A travelling welding robot carries its wire drum on the back of its column. The drum weighs 264 kg with its hood and is 510 mm across, or 516 mm over a steel band round its lowest 70 mm. Its centre stands 318 mm out from the column's flat wall, which is 530 mm wide. Two upright braces, 235 mm to either side of the middle, support the carrier from below as far as 230 mm out. A crane lowers each new drum from above. The carriage starts and stops in the direction in which the carrier sticks out, and the drum must not walk off. One is needed for each of 100 robots a year.

The drum's centre lies beyond the braces, so the floor has to reach out on its own. About 280 N m bends it at their tips. A flat 8 mm plate 500 mm wide would see 52 MPa there and sag. Side lips turn it into a channel, which stiffens it farther out. They start 215 mm out, overlapping the braces by only 15 mm, and so near their ends they carry hardly any of the bending: at the tips the floor still sees about 52 MPa, averaged over its width. S235 yields at 235 MPa, so it holds.

I cut it from 8 mm S235 and fold up three lips, 130 mm high outside, so that they stand above the drum's band. The gaps to the band are 4 mm at the sides and 1 mm in front. Toward the column there is no lip: in a hard stop the drum could slide about 60 mm, until it meets the wall.

The lips' upper corners are rounded to 25 mm. The longest edges are broken by 0.3 mm; the side lips' edges are still square and need a file.

The model, in CadQuery:

```python
"""Drum shelf."""

import cadquery as cq

EDGE_BREAK = 0.3  # on the open edges of sheets that are too large to tumble
SHELF_L = 585
SHELF_HALF = 270
SHELF_T = 8
SHELF_LIP = 130


def drum_shelf():  # x = 0 at the column, z = 0 its underside; three lips keep the drum on
    r, lip_x = 12, (215, SHELF_L - 75)
    bend = r + SHELF_T
    shelf = (
        cq.Workplane("XZ")
        .moveTo(0, 0)
        .lineTo(SHELF_L - bend, 0)
        .tangentArcPoint((bend, bend))
        .lineTo(SHELF_L, SHELF_LIP)
        .lineTo(SHELF_L - SHELF_T, SHELF_LIP)
        .lineTo(SHELF_L - SHELF_T, bend)
        .tangentArcPoint((-r, -r))
        .lineTo(0, SHELF_T)
        .close()
        .extrude(SHELF_HALF - bend, both=True)
    )
    sides = (
        cq.Workplane("YZ")
        .workplane(offset=lip_x[0])
        .moveTo(-SHELF_HALF, SHELF_LIP)
        .lineTo(-SHELF_HALF, bend)
        .tangentArcPoint((bend, -bend))
        .lineTo(SHELF_HALF - bend, 0)
        .tangentArcPoint((bend, bend))
        .lineTo(SHELF_HALF, SHELF_LIP)
        .lineTo(SHELF_HALF - SHELF_T, SHELF_LIP)
        .lineTo(SHELF_HALF - SHELF_T, bend)
        .tangentArcPoint((-r, -r))
        .lineTo(bend - SHELF_HALF, SHELF_T)
        .tangentArcPoint((-r, r))
        .lineTo(SHELF_T - SHELF_HALF, SHELF_LIP)
        .close()
        .extrude(lip_x[1] - lip_x[0])
    )
    shelf = shelf.union(sides)
    shelf = shelf.edges(">Z").filter(lambda e: abs(e.Length() - SHELF_T) < 0.01).fillet(25)
    # the edge at the column and the rim of the front lip
    return shelf.edges("|Y and (<X or >Z)").chamfer(EDGE_BREAK)


result = drum_shelf()
```
